Under the tilting plate of a student rig, this bracket holds the ball of a link that pushes the plate up and down with as much as 37 N. Take as datum the point on the plate's underside midway between two M3 screws, 12 mm apart along the plate's arm, whose ends reach 6 mm below the plate: the ball's centre lies 11 mm straight below, its 3 mm bore runs level and square to the arm, it is 6 mm wide, and the eye around it is 10 mm across and sits on top of a rod that must swing freely. A pressed-in M3 spacer, 4.2 mm in diameter and 6 mm long, meets one face of the ball; the yearly need is 600.

The ball hangs directly below the screw line, so the link's force does not peel the flange off the plate. One cheek at the side carries it and leaves the eye free to swing.

An angle in 2 mm 5052, laser-cut and bent once, does this. The cheek's outer face lies 9 mm from the ball's centre: 6 mm of spacer and half the ball's width. The force acts 8 mm from the cheek's middle, and 37 × 8 = 296 N mm gives about 22 MPa across the spacer's hole.

At 11 mm down, the eye clears the screw ends by about 1.7 mm. The cheek is 28 mm wide with a round lower end, 18.5 mm deep. The flange narrows to 20 mm at its far edge. The screw holes lie near the bend, so they are drilled after bending, as is the 4.2 mm hole.

The part in FreeCAD (millimetres):

```python
"""Ear. z = 0 on the face under the plate, between the two screws; the cheek hangs at -y."""

import FreeCAD as App
import Part
from FreeCAD import Vector

M3_CLEAR = 3.4
SHEET, SHEET_CORNER = 2, 2.5
BEND_R = 2
BEND_OUT = BEND_R + SHEET
CORNER_HOLE_AT = 80  # from the plate's centre to the outer screw, along the arm
LEVER = 74  # from the plate's centre to the ball, along the arm
EAR_W, EAR_DEPTH, EAR_FACE, EAR_DROP = 28, 18.5, 9, 11
EAR_PITCH = 2 * (CORNER_HOLE_AT - LEVER)
EAR_FLANGE_END, EAR_FLANGE_W = 4.5, 20
SPACER_D = 4.2

# cheek
middle = EAR_W / 2 - EAR_DEPTH
left = Vector(-EAR_W / 2, -EAR_FACE, middle)
right = Vector(EAR_W / 2, -EAR_FACE, middle)
sides = Part.makePolygon([
    left,
    Vector(-EAR_W / 2, -EAR_FACE, -BEND_OUT),
    Vector(EAR_W / 2, -EAR_FACE, -BEND_OUT),
    right,
])
arc = Part.Arc(right, Vector(0, -EAR_FACE, -EAR_DEPTH), left).toShape()
cheek = Part.Face(Part.Wire(sides.Edges + [arc])).extrude(Vector(0, SHEET, 0))
cheek = cheek.cut(Part.makeCylinder(SPACER_D / 2, SHEET, Vector(0, -EAR_FACE, -EAR_DROP), Vector(0, 1, 0)))

# bend
root = BEND_OUT - EAR_FACE
axis_start = Vector(-EAR_W / 2, root, -BEND_OUT)
bend = Part.makeCylinder(BEND_OUT, EAR_W, axis_start, Vector(1, 0, 0))
bend = bend.cut(Part.makeCylinder(BEND_R, EAR_W, axis_start, Vector(1, 0, 0)))
bend = bend.common(Part.makeBox(EAR_W, BEND_OUT, BEND_OUT, Vector(-EAR_W / 2, -EAR_FACE, -BEND_OUT)))

# flange
outline = Part.makePolygon([
    Vector(-EAR_W / 2, root, -SHEET),
    Vector(EAR_W / 2, root, -SHEET),
    Vector(EAR_FLANGE_W / 2, EAR_FLANGE_END, -SHEET),
    Vector(-EAR_FLANGE_W / 2, EAR_FLANGE_END, -SHEET),
    Vector(-EAR_W / 2, root, -SHEET),
])
flange = Part.Face(outline).extrude(Vector(0, 0, SHEET))
corners = [
    e for e in flange.Edges
    if e.CenterOfMass.y > EAR_FLANGE_END - 0.01 and abs(e.CenterOfMass.x) > EAR_FLANGE_W / 2 - 0.01
]
flange = flange.makeFillet(SHEET_CORNER, corners)
for x in (-EAR_PITCH / 2, EAR_PITCH / 2):
    flange = flange.cut(Part.makeCylinder(M3_CLEAR / 2, SHEET, Vector(x, 0, -SHEET)))

result = cheek.multiFuse([bend, flange]).removeSplitter()
Part.show(result)
```
